A robot joint has a round aluminium barrel, closed by a plastic cap, and the seam between them needs a seal against dust and splashing coolant (IP54).

The barrel is Ø114 outside and Ø104 inside. Its rim is cut flat, but 20° off square to the barrel's axis. The cap has a thin skirt that hides the seam; seen along the barrel's axis, the skirt's inside is Ø111.8. Ribs on the cap reach into the barrel, out to Ø104. With the cap's four screws tight, 2 mm is left between rim and cap. The cap's side wall is 2.2 mm thick; inside the skirt it leaves a shoulder from Ø109.6 to Ø111.8, seen along the axis, that presses on the seal.

Nothing moves at this seam, though the cap comes off for service. Temperature is 0 to 45 °C. Each arm has three such joints, so we need 1,500 a year.

The seal lies still and the plastic cap shouldn't be bent by it, so soft foam suits better than solid rubber. It is 3 mm thick when free and closes to 2 mm, a squeeze of one third.

A slanted cut through a round barrel gives an ellipse. Seen along the axis the ring is cut to Ø112.8 by Ø105.6, which is 0.5 mm a side larger than it is once fitted. It is pressed into the cap's skirt before the cap goes on. There it shortens by 0.9%, lies against the skirt at Ø111.8 and keeps 0.3 mm from the ribs halfway up its thickness. It stands square to the slope, so at the long ends its edges lean 0.34 mm to either side; soft foam gives way there. On the slope the long axis grows by 1/cos 20°, to 120.0 mm outside and 112.4 mm inside. A round ring of Ø112.8 would reach only 56.4 mm at the long ends, where the cap's shoulder begins at 58.3 mm, and would miss it.

The band is 3.6 to 3.8 mm wide. With a flat outline and one thickness, it is die cut from sheet.

The ring is cut large because the cap's shoulder is only 1.1 mm wide. A ring that kept 0.3 mm from the skirt would have 0.8 mm under it; play could take 0.3 mm of this and the tolerance of die-cut foam, 0.5 mm a side, the rest. The larger ring has no play in the skirt, and reaches it even when cut 0.5 mm a side too small. With the lean at the long ends taken off, 1.1 - 0.34 = 0.76 mm still bears.

CAD program (FreeCAD, mm):

```python
"""Large cap gasket."""

import math
import FreeCAD as App
import Part
from FreeCAD import Vector

r = 57  # barrel
SEAM_SLOPE = 20
WALL = 5
GASKET, SKIRT = 3, 1.1  # foam gasket, free; the cap's skirt that hides it
GASKET_OVER = 0.5  # a side: the gasket is cut this much larger than it is when pressed into the skirt

room_r = r - WALL
gasket_radii = r - SKIRT + GASKET_OVER, room_r + 0.3 + GASKET_OVER


def elliptic_disc(r):
    ellipse = Part.Ellipse(Vector(0, 0, 0), r / math.cos(math.radians(SEAM_SLOPE)), r)
    return Part.Face(Part.Wire(ellipse.toShape())).extrude(Vector(0, 0, GASKET))


outer, inner = [elliptic_disc(radius) for radius in gasket_radii]

result = outer.cut(inner)
Part.show(result)
```
